A machine of about 570 kg is craned in whole by four eye bolts on its roof. The roof is 1 mm sheet, so the pull has to pass straight down to the walls.

- Below: the wall's top face, z = 0. An M10 bolt comes up through it and reaches 21 above.
- Above: the underside of the roof sheet, z = 159. An M10 eye bolt, or a 16 mm long M10 screw once the machine stands, comes down through the sheet on the same axis.
- Pull: 1.4 kN with even slings, 2.8 kN if two corners carry everything.
- Indoors, 5 to 40 °C, out of sight.
- Yearly need: 480.

The pull runs along one axis between two threads, so a plain round bar does the job. I saw it from 20 mm bright S235 to 159, the exact gap, so that tightening the screws does not dish the roof sheet.

Both ends are tapped M10, 25 deep in holes 30 deep. The lower bolt's 21 mm fits with 4 to spare. In the jig both threads stay on the bar's axis, and 99 mm of solid bar remains between them.

The weakest section is the tapped one: 2800 / (π/4 x (20² - 10²)) = 12 MPa, far below yield. The diameter therefore follows from wall round the thread and a seat for the sheet, not from strength. Zinc plating keeps it from rusting.

The weak link is the eye bolt above. A common M10 one (DIN 580) is rated at 230 kg, or 2.3 kN, straight up, which is 0.5 kN short when two corners carry everything. I therefore specify high-tensile M10 eye bolts marked for 300 kg or more, which is at least 2.9 kN. They fit the same thread, and the program names them beside it. The slings must hang plumb from a spreader frame, because a leaning one also pulls the post sideways.

The model, in CadQuery:

```python
"""Lifting post. It ties the roof's corner to the steel channel under the wall's top face. Eye bolts take the place of the four screws above to lift the machine whole."""

import cadquery as cq

ROOF_H = 160
SHEET = 1
LIFT_POST_D, LIFT_POST_L, LIFT_THREAD = 20, ROOF_H - SHEET, (25, 30)  # depths as tapped and as drilled
PITCH = 1.5
LIFT_POST_HOLES = 10  # tapped M10; lift only by high-tensile eye bolts marked for 300 kg or more

tapped, drilled = LIFT_THREAD

# Blind threads over their tapping holes, one in each end.
result = (
    cq.Workplane("XY")
    .circle(LIFT_POST_D / 2)
    .extrude(LIFT_POST_L)
    .faces(">Z")
    .workplane()
    .cboreHole(LIFT_POST_HOLES - PITCH, LIFT_POST_HOLES, tapped, drilled)
    .faces("<Z")
    .workplane()
    .cboreHole(LIFT_POST_HOLES - PITCH, LIFT_POST_HOLES, tapped, drilled)
)
```
